Warm air leaves a terrarium through a gap between its glass roof and its back pane. This part closes the gap to insects and lets the air out.

Take the roof's underside as height zero and the back pane's inner face as depth zero. The roof's rear edge is 81 mm forward, and its underside is free for fixing. The back pane's top edge is 0.5 mm below zero; only its inner face can be used. The side panes are 592 mm apart. Each carries a sealant bead, 4 mm wide on top and 1 mm below zero, on which the part's ends can rest. Over the last 2 mm before the back pane, the sealant on the sides and in the corners is kept clear for a part up to 591 mm long, down to 10 mm below zero.

At least 30 cm² must be open, more if possible, with no hole over 2 mm. Someone may set a 2 kg lamp on it, on a foot about 80 mm wide. Condensation wets it daily at up to 40 °C. Make it for 3,000 tanks a year, one in each.

Sheet aluminium 5052-H32, 1 mm thick, fits exactly between the roof's underside and the beads, and condensation does not rust it. The strip is 591 mm long and runs 91 mm forward, so 10 mm of it is glued under the roof.

At the back a flat sheet would meet the pane with only the lower half of its 1 mm edge. I fold a flange down, 10 mm deep overall with a 1 mm inside radius, to give the glue a face on the glass.

The 1.5 mm holes stand 3 mm apart in 24 staggered rows: 4,608 holes, 81 cm² open. The same area in 1 mm holes would need about 10,400, so I accept that the tiniest flies escape. The field ends 10.8 mm from the back pane, clear of the fold.

It is punched on a turret press, then folded on a brake. A lamp bends it to about (20 × 81/4)/(0.5 × 80 × 1²/6) = 61 MPa, a third of yield, but it pulls on the glue under the roof, so that joint needs a test.

The model, in CadQuery:

```python
"""Roof vent."""

import math

import cadquery as cq

LENGTH = 600
DEPTH = 450
GLASS = 4  # thickness of the panes
BOND = 0.5  # silicone between two panes
INSIDE = LENGTH - 2 * GLASS
SPAN = INSIDE - 2 * BOND  # all that stands between the sides
BACK_Y = DEPTH - GLASS
ROOF_D = 365
SHEET = 1
ROOF_HOLES = 1.5, 3, 24  # Rv 1.5-3, 23% open
STAGGER = math.sin(math.radians(60))  # from row to row, in pitches
FIELDS, FIELD_L = 24, 24  # a field is one stroke of the cluster punch wide
ROOF_LAP = 10  # glued under the roof
ROOF_VENT_W = BACK_Y - ROOF_D + ROOF_LAP
ROOF_FIELD_Y = -42  # middle of the holes, from the back pane
VENT_FLANGE, BEND_R = 10, 1  # folded down against the back pane


def staggered(length, rows, pitch):
    """The outline of a block of staggered rows, centred on the origin."""
    row = pitch * STAGGER
    edge = [((i % 2 - 0.5) * pitch / 2, (i + end - rows / 2) * row) for i in range(rows) for end in (0, 1)]
    left = [(x - length / 2, y) for x, y in edge]
    right = [(x + length / 2, y) for x, y in reversed(edge)]
    return left + right


def perforated(front, rear, holes, middle):
    """A strip from y = front to rear: a plain margin round like tiles, each two rows of a field, about y = middle."""
    hole, pitch, rows = holes
    row = pitch * STAGGER
    pair = (-pitch / 4, -row / 2), (pitch / 4, row / 2)
    count = FIELD_L // pitch
    centres = [(x + (i - (count - 1) / 2) * pitch, y) for x, y in pair for i in range(count)]
    tile = (
        cq.Workplane("XY")
        .polyline(staggered(FIELD_L, 2, pitch))
        .close()
        .pushPoints(centres)
        .circle(hole / 2)
        .extrude(SHEET)
        .val()
    )
    margin = (
        cq.Workplane("XY")
        .moveTo(0, (front + rear) / 2)
        .rect(SPAN, rear - front)
        .center(0, middle)
        .polyline(staggered(FIELDS * FIELD_L, rows, pitch))
        .close()
        .extrude(SHEET)
    )
    tiles = (
        cq.Workplane("XY", origin=(0, middle, 0))
        .rarray(FIELD_L, 2 * row, FIELDS, rows // 2)
        .eachpoint(lambda place: tile.moved(place))
    )
    return margin.union(tiles, clean=False, glue=True)


def make_roof_vent():
    """Origin: on the sheet's underside, 1 mm below the roof's, in the plane of the flange's outer face."""
    bend = BEND_R + SHEET
    strip = perforated(-ROOF_VENT_W, -bend, ROOF_HOLES, ROOF_FIELD_Y)
    diagonal = math.sin(math.radians(45))
    flange = (
        cq.Workplane("YZ", origin=(-SPAN / 2, 0, 0))
        .moveTo(-SHEET, SHEET - VENT_FLANGE)
        .lineTo(0, SHEET - VENT_FLANGE)
        .lineTo(0, -BEND_R)
        .threePointArc((-bend + bend * diagonal, -BEND_R + bend * diagonal), (-bend, SHEET))
        .lineTo(-bend, 0)
        .threePointArc((-bend + BEND_R * diagonal, -BEND_R + BEND_R * diagonal), (-SHEET, -BEND_R))
        .close()
        .extrude(SPAN)
    )
    return strip.union(flange, clean=False, glue=True)


result = make_roof_vent()
```
